A fixed side window, 6 mm toughened glass of 17 kg, stands on a rail that carries its weight. Near the top, two of these parts hold it upright against steel brackets on the posts.

Datum: the midpoint between the bracket's two M5 threads, which lie 56 mm apart, one above the other.
- The glass has a 12 mm hole at each thread, with a plastic bush 10 mm across.
- A 2 mm rubber pad lies on each side of the glass; this part presses on the outer one.
- The glass ends 30 mm to one side of the datum; a painted post cover begins 33 mm from it.
- The bracket is 96 mm high.
- The part is in plain view, and people brush past it.
- 160 are needed each year. The clamping pressure must be spread, since glass breaks at point loads.

Glass wants a broad, even grip, so this is a plain flat plate over the whole rubber pad: 46 mm wide and 96 mm high, as high as the bracket behind it. Its edge stays 7 mm inside the edge of the glass and 10 mm from the post cover.

At 4.76 mm it is stiff enough for two screws 56 mm apart to press along its full height, without cupping round their heads.

The holes are 5.5 mm. The screws pass through the bushes in the glass and never touch it.

I laser cut the plate from stainless steel 304, which needs no paint that the screw heads would chip. The corners have a 4 mm radius, and tumbling takes the sharpness off the edges that a sleeve or hand may brush.

The part in build123d (millimetres):

```python
"""Pane clamp, drawn lying flat: y points up on the window, z away from the glass.

The origin is midway between the holes, on the face toward the rubber pad, 10 mm straight out from the bracket's face.
"""

from collections import namedtuple
from build123d import *

X, Y, Z = Vector(1, 0, 0), Vector(0, 1, 0), Vector(0, 0, 1)
BOTH = (1, -1)
CORNERS = [(-1, -1), (1, -1), (1, 1), (-1, 1)]  # lower left, lower right, upper right, upper left
STANDING = (Align.CENTER, Align.CENTER, Align.MIN)
CORE = {3: 2.5, 4: 3.3, 5: 4.2, 6: 5, 8: 6.8, 10: 8.5, 14: 13, 20: 17.5}
CLEAR = {3: 3.4, 4: 4.5, 5: 5.5, 6: 6.6, 8: 9}
COUNTERBORE = {4: 7.5, 5: 9, 6: 11, 8: 14}
TAB_T = 4.76
HINGE_H = 96
PANE_SPAN = 56
Bore = namedtuple("Bore", "at along d depth through thread head sink fit", defaults=(True, 0, None, 0, False))


def clear(at, along, m, depth, sunk=0):
    return Bore(Vector(at), along, CLEAR[m], depth, head=(COUNTERBORE[m], sunk) if sunk else None)


def at(origin, z=Z, x=None):
    if x is None:
        x = Y if abs(z.X) > 0.9 else X
    return Location(Plane(origin, x_dir=x, z_dir=z))


def grid(w, h, centre=(0, 0)):
    return [(centre[0] + a * w / 2, centre[1] + b * h / 2) for a, b in CORNERS]


def rod(d, length, start=(0, 0, 0), along=Z, mode=Mode.ADD):
    with Locations(at(start, along)):
        Cylinder(d / 2, length, align=STANDING, mode=mode)


def drill(holes):
    for hole in holes:
        rod(hole.d, hole.thread or hole.depth, hole.at, hole.along, Mode.SUBTRACT)
        if hole.thread and not hole.through:
            rod(CORE[hole.d], hole.depth, hole.at, hole.along, Mode.SUBTRACT)
        if hole.head:
            rod(*hole.head, hole.at, hole.along, Mode.SUBTRACT)
        if hole.sink:
            with Locations(at(hole.at, hole.along)):
                Cone(hole.sink / 2, hole.d / 2 - 0.2, (hole.sink - hole.d) / 2 + 0.2, align=STANDING, mode=Mode.SUBTRACT)


def slab(plane, corners, thickness, radius=0, mode=Mode.ADD):
    with BuildSketch(plane) as outline:
        with BuildLine():
            Polyline(*corners, close=True)
        make_face()
        if radius:
            fillet(outline.vertices(), radius)
    extrude(outline.sketch, amount=thickness, dir=plane.z_dir, mode=mode)


PANE_CLAMP_SIZE = (46, HINGE_H)
PANE_CLAMP_HOLES = [clear((0, s * PANE_SPAN / 2, TAB_T), -Z, 5, TAB_T) for s in BOTH]


def make_small_plate(w, h, t, holes):
    with BuildPart() as plate:
        slab(Plane.XY, grid(w, h), t, 4)
        drill(holes)
    return plate.part


result = make_small_plate(*PANE_CLAMP_SIZE, TAB_T, PANE_CLAMP_HOLES)
```
